We need a cover for the battery box of a driverless pallet truck, 200 a year, for dry halls with paper dust. The box's rim is 169 mm long and 730 mm wide; take its front top edge as datum. Separate end plates close the cover at both sides and carry its screws. At full lift the truck's hood stands 31 mm in front of the datum and 6 mm below it, and 25 mm must stay open to it for fingers. The box starts downwards along a line 38° from the vertical, away from the hood. The cover carries a battery isolator that reaches 50 mm below it (25 mm hole, two M6 screws 48 mm apart) and a charging socket (36 mm hole, two M5 screws 50 mm apart). Both must come away with it when the battery is changed.

Nothing heavy rests on it, so 1.9 mm DC01 is enough, stiffened by its own bends. One laser-cut sheet is folded across the full 730 mm; the ends are left to the separate plates.

The top stands 58 mm above the rim. The isolator's 50 mm then stays inside the cover, above the rim, and lifts away with it. Towards the load the top slopes down to 18 mm.

At the front a nose reaches 25 mm over the gap, so less paper falls in. Its underside rises 39 mm over those 25 mm, about 33° from the vertical. That is close to the line on which the box moves, so the nose keeps 29 to 30 mm from the hood over the first part of the way down, and more after that.

The part in CadQuery (millimetres):

```python
"""Battery lid. x points to the hood and z up; the datum, the rim's front top edge, lies at x = -31, z = 835."""

import cadquery as cq

SKIN = 1.9
BEND_R = 2
CLEAR = {5: 5.5, 6: 6.6}  # screw holes
SIDES = (-1, 1)  # near, far
HEEL_X = -200
BOX_TOP = 835
BOX_X, BOX_HALF = -31, 365  # at full lift more than the 25 of ISO 13854 stay open to the hood
ISOLATOR_AT = (-70, -170)
ISOLATOR_SCREWS = 48
ISOLATOR_HOLE = 25
LID_LIP = 853
LID_CREASE_X = -122
LID_TOP = 893
LID_NOSE = (-6, 874)  # it overhangs the gap, and its underside slopes as the box travels
SOCKET_AT, SOCKET_SCREWS = (-62, -270), 50


def inner_face(t, path):
    """The corners of a bent sheet's other face: one face follows the path, and the metal lies to its left."""
    spots = [cq.Vector(*p) for p in path]
    lefts = [cq.Vector(0, 0, 1).cross(b - a).normalized() for a, b in zip(spots, spots[1:])]
    back = []
    for spot, before, after in zip(spots, lefts[:1] + lefts, lefts + lefts[-1:]):
        far = spot + (before + after) * (t / (1 + before.dot(after)))
        back.append((far.x, far.y))
    return back


def bends(path):
    """Picks the edges across the sheet at the path's inner corners."""
    spots = [cq.Vector(x, 0, z) for x, z in path[1:-1]]
    return lambda edge: any((edge.Center() - spot).Length < 0.01 for spot in spots)


def abreast(at, pitch):
    return [(at[0], at[1] + s * pitch / 2) for s in SIDES]


lid_path = [
    (BOX_X, BOX_TOP),
    LID_NOSE,
    (LID_NOSE[0], LID_TOP),
    (LID_CREASE_X, LID_TOP),
    (HEEL_X, LID_LIP),
    (HEEL_X, BOX_TOP),
]
lid_back = inner_face(SKIN, lid_path)

lid = (
    cq.Workplane("XZ")
    .polyline(lid_path + lid_back[::-1])
    .close()
    .extrude(BOX_HALF, both=True)
)
lid = lid.edges("|Y").filter(bends(lid_path)).fillet(BEND_R + SKIN)
lid = lid.edges("|Y").filter(bends(lid_back)).fillet(BEND_R)

top = cq.Workplane("XY", origin=(0, 0, LID_TOP))
lid = (
    lid.copyWorkplane(top)
    .pushPoints([SOCKET_AT])
    .hole(2 * 18, SKIN)
    .copyWorkplane(top)
    .pushPoints(abreast(SOCKET_AT, SOCKET_SCREWS))
    .hole(CLEAR[5], SKIN)
    .copyWorkplane(top)
    .pushPoints([ISOLATOR_AT])
    .hole(ISOLATOR_HOLE, SKIN)
    .copyWorkplane(top)
    .pushPoints(abreast(ISOLATOR_AT, ISOLATOR_SCREWS))
    .hole(CLEAR[6], SKIN)
)

result = lid
```
